Draw the floor plate of a small racing quadcopter; it carries the motors and the body. Origin midway between the motors, nose toward −x, sizes in mm.

Motors at (±65.5, ±88.5), each on crossed M3 pairs 16 and 19 apart. The 19 pair lies at 119° from +x on the rear right (+x, +y) and front left, 151° on the others. Keep 8 clear under each shaft. A guard's cup, 33.7 inside and open toward the body, closes round each arm end. Three 1.5 wires run from each motor beneath the plate into the body.

M3 posts: (−97.3, ±16), (68.7, ±13.7), (60, ±15), and a 30.5 square at the origin. Wall screws, 2 mm: x −92.7, −36.2, 37, 69.3; y ±18.8. Tail-board tabs, 7 x 1.6: (73.4, ±6.5). Tube, 3 mm: (−61.5, 16.5). A strap passes outside the walls (y ±21) near x 10. A focus screw is reached from below at x −84 with the camera level. As it tilts, the camera, 19 wide, dips up to 0.7 below the plate's top between x −87 and −78.

Each motor lifts 10 N; its blades turn 24.5 above the plate, 3.6 from the body. Wet grass; 2,000 yearly.

Four motors lifting 10 N each, with blades 3.6 mm from the body, make this a stiffness job. I rout floor and arms as one piece of 3 mm phenolic laminate, which needs no tool and has no joint at the arm root.

The arms are 23 mm wide and splay 16° toward the ends. At full lift an arm tilts about 0.057 rad (E = 7 GPa, 64 mm lever), so the blades lean (24.5 + 1.5) × 0.057 = 1.5 mm inward. At 2 mm thick they would lean about 5 mm, more than the gap.

The wires dive through a 4.8 x 7.5 mm hole near the motor and rise through another at the root, with two 3 mm holes between for a cable tie. The root hole leaves 15.5 mm of the arm's own width: 10 × 64 / (15.5 × 3²/6) = 28 MPa. Inside corners where the arms meet the body are rounded. A 21 x 25 mm window opens the nose to the focus screw and lets the tilting camera dip into it, with 3 mm free on each side.

The part in FreeCAD (millimetres):

```python
"""Bottom plate."""

import math

import FreeCAD as App
import Part
from FreeCAD import Vector

MOTOR_X, MOTOR_Y = 65.5, 88.5
CORNERS = [(1, 1), (-1, 1), (1, -1), (-1, -1)]
ARM_SWEEP, ARM_W, ARM_LENGTH, ARM_TIP_D = 16, 23, 73, 31
DECK_T = 3
M3_CLEAR = 3.2
SMALL_CLEAR = 2.5
DECK_HALF = [(-101, 0), (-101, 3), (-104.5, 12), (-104.5, 19.5), (-98.5, 23), (-88, 22), (-67, 22), (-58, 31), (-42, 31),
             (-33, 22), (-17, 22), (-12, 27), (33, 27), (42, 34), (59, 34), (69, 22), (76, 22), (79, 19), (79, 0)]
NOSE_WINDOW = (-95, -74, 25)                    # from x, to x, width
DECK_STRAP = (-8, 28, 23.4, 2.6)                # from x, to x, y, width
WIRE_HOLES, WIRE_HOLE = (18.8, 64.2), (4.8, 7.5)  # along the arm from the motor; length, width
TIE_AT, TIE_SPAN, TIE_HOLE = 40.5, 9, 3
MOTOR_PATTERN = {45: 9.5, 135: 8, 225: 9.5, 315: 8}  # 16 x 19 M3 motor pattern: angle, radius
CLIP_HOLE = 8
STACK_PITCH = 30.5                              # standard 30.5 mm board pattern
ANTENNA_X = 60
POSTS = [(x, s * y) for x, y in ((-97.3, 16), (68.7, 13.7)) for s in (-1, 1)]
WALL_Y = 21
BOSS_D = 4.4
BOSS_XS, BOSS_Y = (-92.7, -36.2, 37, 69.3), WALL_Y - BOSS_D / 2
WALL_SCREWS = [(x, s * BOSS_Y) for s in (-1, 1) for x in BOSS_XS]
BRIDGE_POSTS = [(ANTENNA_X, s * 15) for s in (-1, 1)]
BOARD_T = 1.6
STACK = [(a * STACK_PITCH / 2, b * STACK_PITCH / 2) for a, b in CORNERS]
RECEIVER_X = -61.5
AERIAL_AT = (RECEIVER_X, 16.5)
TUBE_HOLE = 3.1
TAIL_X = 72.6
FOOT_TAB_W = 7
FOOT_TAB_Y = 6.5
TAB_SLOT = 1.8
TAB_PLAY = 0.5
ARMS = [App.Placement(Vector(a * MOTOR_X, b * MOTOR_Y, 0), App.Rotation(Vector(0, 0, 1), b * (90 - a * ARM_SWEEP)))
        for a, b in CORNERS]  # x points outward
MOTOR_HOLES = [(r * math.cos(math.radians(angle)), r * math.sin(math.radians(angle)))
               for angle, r in MOTOR_PATTERN.items()]
UP = Vector(0, 0, DECK_T)


def both_sides(x, y):
    return [(x, -y), (x, y)]


def upright_edges(shape):
    return [e for e in shape.Edges if abs(e.CenterOfMass.z - DECK_T / 2) < 1e-3]


def rounded_box(length, width, radius):
    box = Part.makeBox(length, width, DECK_T, Vector(-length / 2, -width / 2, 0))
    return box.makeFillet(radius, upright_edges(box))


def long_hole(length, width):
    """A round-ended slot along x, length over all."""
    r = width / 2
    a = length / 2 - r
    wire = Part.Wire([
        Part.LineSegment(Vector(-a, -r, 0), Vector(a, -r, 0)).toShape(),
        Part.Arc(Vector(a, -r, 0), Vector(a + r, 0, 0), Vector(a, r, 0)).toShape(),
        Part.LineSegment(Vector(a, r, 0), Vector(-a, r, 0)).toShape(),
        Part.Arc(Vector(-a, r, 0), Vector(-a - r, 0, 0), Vector(-a, -r, 0)).toShape(),
    ])
    return Part.Face(wire).extrude(UP)


def tab_slot(width):
    """A slot for a tab of the tail board, with a relief at each end."""
    length = width + TAB_PLAY - TAB_SLOT
    middle = Part.makeBox(TAB_SLOT, length, DECK_T, Vector(-TAB_SLOT / 2, -length / 2, 0))
    reliefs = [long_hole(2 * TAB_SLOT + 0.2, TAB_SLOT).translated(Vector(x, y, 0))
               for x, y in both_sides(0, length / 2)]
    return middle.multiFuse(reliefs).removeSplitter()


def arm_blank():
    """An arm with its round tip, the motor at the origin."""
    r, w = ARM_TIP_D / 2, ARM_W / 2
    neck = -math.sqrt(r ** 2 - w ** 2)
    sides = Part.makePolygon([Vector(neck, w, 0), Vector(-ARM_LENGTH, w, 0),
                              Vector(-ARM_LENGTH, -w, 0), Vector(neck, -w, 0)])
    tip = Part.Arc(Vector(neck, -w, 0), Vector(r, 0, 0), Vector(neck, w, 0)).toShape()
    return Part.Face(Part.Wire(sides.Edges + [tip])).extrude(UP)


def hole(x, y, diameter):
    return Part.makeCylinder(diameter / 2, DECK_T, Vector(x, y, 0))


# outline
points = [Vector(x, -y, 0) for x, y in DECK_HALF[1:-1]] + [Vector(x, y, 0) for x, y in DECK_HALF[-2:0:-1]]
deck = Part.Face(Part.makePolygon(points + points[:1])).extrude(UP)
plate = deck.multiFuse([arm_blank().transformed(arm.toMatrix()) for arm in ARMS]).removeSplitter()
plate = plate.makeFillet(12, [e for e in upright_edges(plate) if MOTOR_Y / 2 < abs(e.CenterOfMass.y) < MOTOR_Y])
plate = plate.makeFillet(3.5, [e for e in upright_edges(plate) if abs(e.CenterOfMass.y) < MOTOR_Y / 2])

# windows and slots
window = rounded_box(NOSE_WINDOW[1] - NOSE_WINDOW[0], NOSE_WINDOW[2], 2.5)
cuts = [window.translated(Vector((NOSE_WINDOW[0] + NOSE_WINDOW[1]) / 2, 0, 0))]
for x, y in both_sides((DECK_STRAP[0] + DECK_STRAP[1]) / 2, DECK_STRAP[2]):
    cuts.append(long_hole(DECK_STRAP[1] - DECK_STRAP[0], DECK_STRAP[3]).translated(Vector(x, y, 0)))
for x, y in both_sides(TAIL_X + BOARD_T / 2, FOOT_TAB_Y):
    cuts.append(tab_slot(FOOT_TAB_W).translated(Vector(x, y, 0)))

# holes in the arms
for arm in ARMS:
    cuts.append(hole(0, 0, CLIP_HOLE).transformed(arm.toMatrix()))
    for s in WIRE_HOLES:
        place = arm * App.Placement(Vector(-s, 0, 0), App.Rotation())
        cuts.append(rounded_box(*WIRE_HOLE, 2).transformed(place.toMatrix()))
    for x, y in MOTOR_HOLES:
        cuts.append(hole(x, y, M3_CLEAR).transformed(arm.toMatrix()))
    for x, y in both_sides(-TIE_AT, TIE_SPAN / 2):
        cuts.append(hole(x, y, TIE_HOLE).transformed(arm.toMatrix()))

# holes in the deck
cuts += [hole(x, y, M3_CLEAR) for x, y in POSTS + STACK + BRIDGE_POSTS]
cuts.append(hole(*AERIAL_AT, TUBE_HOLE))
cuts += [hole(x, y, SMALL_CLEAR) for x, y in WALL_SCREWS]

result = plate.cut(cuts)
Part.show(result)
```
